We need the plate that closes the top of a log grapple's head and carries the whole grapple from its neck. Datum is the centre of its underside, x along the head. Two 6 mm side plates lean inward at 14° and meet it with their inner top corners 146 mm apart. Their top edges run level, then fall away at 43°; the two lines meet at x = ±117, where the corner is rounded to a 20 mm radius. A neck with a 96 mm pilot enters from above by 6 mm. Its 218 x 140 flange is held by four M16 bolts at 184 (x) by 88 mm, which also pass through two stiffening ribs below, one at each end with two bolts each. The plate carries 4 kN hanging, plus 1.4 kN m tipping the neck toward either side plate. Outdoors, wet and muddy. 200 a year.

The side plates' edges set the shape: a flat middle and two ends that follow the 43° fall. That is one piece of 8 mm S355, laser cut and folded twice, with an 18 mm inside radius, so there is no seam across the head where it is loaded.

I make it 147 mm wide. It then rests only 0.5 mm onto each side plate's edge and leaves the rest open for a 5 mm fillet laid from outside. The ends are 58 mm long past the bends and widen to 169 mm, because the leaning plates spread as they go down.

The pilot hole is 96.4 mm, so it centres the neck and the bolts only clamp. The 17.5 mm bolt holes end 9 mm from the start of the bends and would be drawn oval in folding, so they are drilled afterwards.

CAD program (CadQuery, mm):

```python
"""Top plate. Meets the head plates corner to corner; both ends are folded down."""

from math import cos, radians, sin
import cadquery as cq

WELD_GAP = 0.4  # on the diameter, so that the neck's pilot slips in; it is bolted here, not welded
TOP_T = 8
TOP_FLAT = 220
TOP_BEND_R = 18
SKIRT_ANGLE, SKIRT_LENGTH = 43, 58
TOP_WIDTH = 147
SKIRT_WIDTH = 169
FLANGE_BOLTS_X = 184
FLANGE_BOLTS_Y = 88
FLANGE_HOLE_D = 17.5
PILOT_D = 96

SKIRT = [(0, -TOP_WIDTH / 2), (SKIRT_LENGTH, -SKIRT_WIDTH / 2), (SKIRT_LENGTH, SKIRT_WIDTH / 2), (0, TOP_WIDTH / 2)]

bend = (
    cq.Workplane("YZ", origin=(TOP_FLAT / 2, 0, 0))
    .center(0, TOP_T / 2)
    .rect(TOP_WIDTH, TOP_T)
    .revolve(SKIRT_ANGLE, (0, -TOP_BEND_R - TOP_T / 2), (1, -TOP_BEND_R - TOP_T / 2))
)

s, c = sin(radians(SKIRT_ANGLE)), cos(radians(SKIRT_ANGLE))
skirt_plane = cq.Plane(
    origin=(TOP_FLAT / 2 + TOP_BEND_R * s, 0, TOP_BEND_R * (c - 1)),
    xDir=(c, 0, -s),
    normal=(s, 0, c),
)
skirt = cq.Workplane(skirt_plane).polyline(SKIRT).close().extrude(TOP_T)
end = bend.union(skirt)

plate = (
    cq.Workplane("XY")
    .box(TOP_FLAT, TOP_WIDTH, TOP_T, centered=(True, True, False))
    .union(end)
    .union(end.mirror("YZ"))
    .faces(">Z")
    .workplane(origin=(0, 0, 0))
    .hole(PILOT_D + WELD_GAP)  # centres the neck
    .faces(">Z")
    .workplane(origin=(0, 0, 0))
    .rarray(FLANGE_BOLTS_X, FLANGE_BOLTS_Y, 2, 2)
    .hole(FLANGE_HOLE_D)
)

result = plate
```
